- Where it works: at each side of the front opening of a robot's electronics bay, which a drawer closes. The bay must reach IP52.
- Datum: the inner face of the bay's side wall; heights from the floor.
- Backing: a steel edge 4.8 mm wide, from the wall inwards.
- Drawer front: a plastic rim 3 mm thick, lying 2.5 to 5.5 mm in from the wall, from 52 to 296 mm high. Shut, it stops 3 mm in front of the backing.
- Above and below, level strips of foam seal the same rim. They end 5.5 mm from the wall and cover heights 43 to 55 and 288 to 300.
- The drawer is opened for service, and two latches draw it shut. As it opens, its slide runners pass through the opening 6.1 mm in from the wall, 82 to 108 mm high.
- 1,200 a year.

The rim stops 3 mm from its backing, so the strip is 4.5 mm thick and gives up a third of that. This takes up small errors in rim and frame and asks little force of the latches.

It is 5.5 mm wide. That covers the rim's whole thickness and meets the ends of the level strips. It overhangs the steel edge by 0.7 mm, and the rest of the rim presses against steel. The slide runner passes it with 0.6 mm to spare, so it is stuck down hard against the wall.

Its length is 256 mm, from 44 to 300 high. It therefore runs past both ends of the rim and alongside the level strips, which closes the corners with plain butt joints and no mitres.

Adhesive EPDM foam, die cut as a simple rectangle, can be peeled off and renewed.

The part in build123d (millimetres):

```python
"""Jamb seal, drawn lying down: x is the height above the ground on which the robot stands, y = 0 the strip's middle, 2.75 from the wall, and z = 0 its adhesive face, on the backing."""

from build123d import *

COVER_TOP = 296
FLOOR_Z = 40
SEAL_T = 4.5
Z = Vector(0, 0, 1)
CUT = Mode.SUBTRACT


def at(point, way=Z, across=None):
    """A place whose z axis points along way."""
    return Location(Plane(origin=point, x_dir=across, z_dir=way))


def holes(d, points, way=Z, depth=30):
    """Holes that begin at the points and run along way."""
    with Locations(*(at(p, way) for p in points)):
        Cylinder(d / 2, depth, align=(Align.CENTER, Align.CENTER, Align.MIN), mode=CUT)


def outline(points, plane=Plane.XY, inset=0):
    """A polygon; a third number rounds that corner."""
    with BuildSketch() as sketch:
        with BuildLine():
            Polyline(*(p[:2] for p in points), close=True)
        make_face()
        for p in points:
            if len(p) > 2:
                fillet(sketch.vertices().sort_by_distance((*p[:2], 0))[0], p[2])
        if inset:
            offset(amount=-inset, kind=Kind.INTERSECTION)
    face = sketch.face()
    return plane * (face if face.normal_at().Z > 0 else -face)


def oblong(xs, ys, r=0):
    return [(x, y, r) if r else (x, y) for x, y in ((xs[0], ys[0]), (xs[1], ys[0]), (xs[1], ys[1]), (xs[0], ys[1]))]


def span(half, middle=0):
    return middle - half, middle + half


def prism(points, length, plane=Plane.XY, mode=Mode.ADD):
    extrude(outline(points, plane), length, dir=plane.z_dir, mode=mode)


JAMB_W, JAMB_ZS = 5.5, (FLOOR_Z + 4, COVER_TOP + 4)
JAMB_EDGE = oblong(JAMB_ZS, span(JAMB_W / 2))
points = JAMB_EDGE
t = SEAL_T
drilled = None

with BuildPart() as part:
    prism(points, t)
    for d, centres in (drilled or {}).items():
        holes(d, centres)

result = part.part
```
